- A stick of battery cells lies in a drone's tubular wing spar and ends well short of the wing tip. This part keeps it pressed on to its plug at the far end, and draws it out for changing the battery.
- Datum: outer face of the tip rib, on the spar's axis.
- Spar bore: 25.1 mm, open at the tip.
- End of the stick: 256.4 mm inside, with a foam pad on it, 6 mm thick when free and 24.2 mm across. The pad should be squeezed to 4 mm. It is glued to the stick and to this part.
- Tip rib: two M3 threaded bushes, 20 mm either side of the axis. Screws are M3 × 6.
- Nothing may stand more than 6 mm out from the tip.
- Load: about 30 N along the spar at 3 g, plus the pad's push.
- Weight at the tip slows the roll, so keep it light.
- 4 a year.

Most of this part only bridges distance, so it is a thin tube with a disc at each end. The foot must sit 256.4 - 4 = 252.4 mm inside the tip to squeeze the pad by 2 mm.

The stem is 15 mm across with a 1 mm wall. On 44 mm² of nylon, 30 N is 0.7 MPa, and as a slender column it would buckle only near 290 N. Two 3 mm thick discs, 24.6 mm in diameter, centre it in the bore. The inner one has a 0.6 mm chamfer to lead it in, and its ring presses on the pad. The ring is also glued to the pad, on about 300 mm², so that the stick comes out with the stop. The foam then carries the plug's grip, which isn't given: try that pull on the bench first.

Outside, a 3 mm flange covers the spar's end and reaches out to the two screws through 3.4 mm holes. An M3 × 6 screw then has 3 mm left for the bush.

Printed in nylon powder it is one piece, with flange, discs and hollow stem.

The model, in build123d:

```python
"""Battery stop. Reaches from the wing tip down the spar to the battery stick."""

from build123d import *

TIP_S = 1545
SPAR_D = 26.2
ELBOW_LEG = 70
TIP_SCREWS = 20
BATTERY_L = 65.3
IN_SERIES = 6
LINK_T = 0.6
TAB_T = 0.2
JACKET_D = 24.6
SPACER_WEB = 2
CELLS_L = IN_SERIES * (BATTERY_L + LINK_T) - LINK_T
STRING_PITCH = CELLS_L + 2 * TAB_T + SPACER_WEB  # fixed when the stick is built: shorter cells leave its length as it is
STRINGS = {"Centre": 4, "Outer": 3}
STICK_SOCKET_L = 8
STICK_L = {name: STICK_SOCKET_L + SPACER_WEB + strings * STRING_PITCH for name, strings in STRINGS.items()}
DOCK_L, DOCK_GAP = 16, 1  # the dock holds the stick's plug in the spar, just clear of the elbow tube at the wing's bend, from which TIP_S is measured
DOCK_S = ELBOW_LEG + DOCK_GAP + DOCK_L
PAD_T, PAD_SQUEEZE = 6, 2  # the foam pad is drawn free; its stop squeezes it, and so holds the stick on its plug
STOP_L = TIP_S - (DOCK_S + STICK_L["Outer"] + PAD_T - PAD_SQUEEZE)
STOP_FLANGE, STOP_STEM = 3, 15
ON_BASE = (Align.CENTER, Align.CENTER, Align.MIN)
HANGING = (Align.CENTER, Align.CENTER, Align.MAX)

with BuildPart() as piece:
    with Locations((0, 0, -STOP_L), (0, 0, -STOP_FLANGE)):
        Cylinder(JACKET_D / 2, STOP_FLANGE, align=ON_BASE)
    chamfer(piece.edges().sort_by(Axis.Z)[0], 0.6)
    Cylinder(STOP_STEM / 2, STOP_L, align=HANGING)
    Cylinder(STOP_STEM / 2 - 1, STOP_L, align=HANGING, mode=Mode.SUBTRACT)
    with BuildSketch():
        Circle(SPAR_D / 2 + 1.5)
        SlotCenterToCenter(2 * TIP_SCREWS, 10)
        with GridLocations(2 * TIP_SCREWS, 0, 2, 1):
            Circle(1.7, mode=Mode.SUBTRACT)
    extrude(amount=STOP_FLANGE)

result = piece.part
```
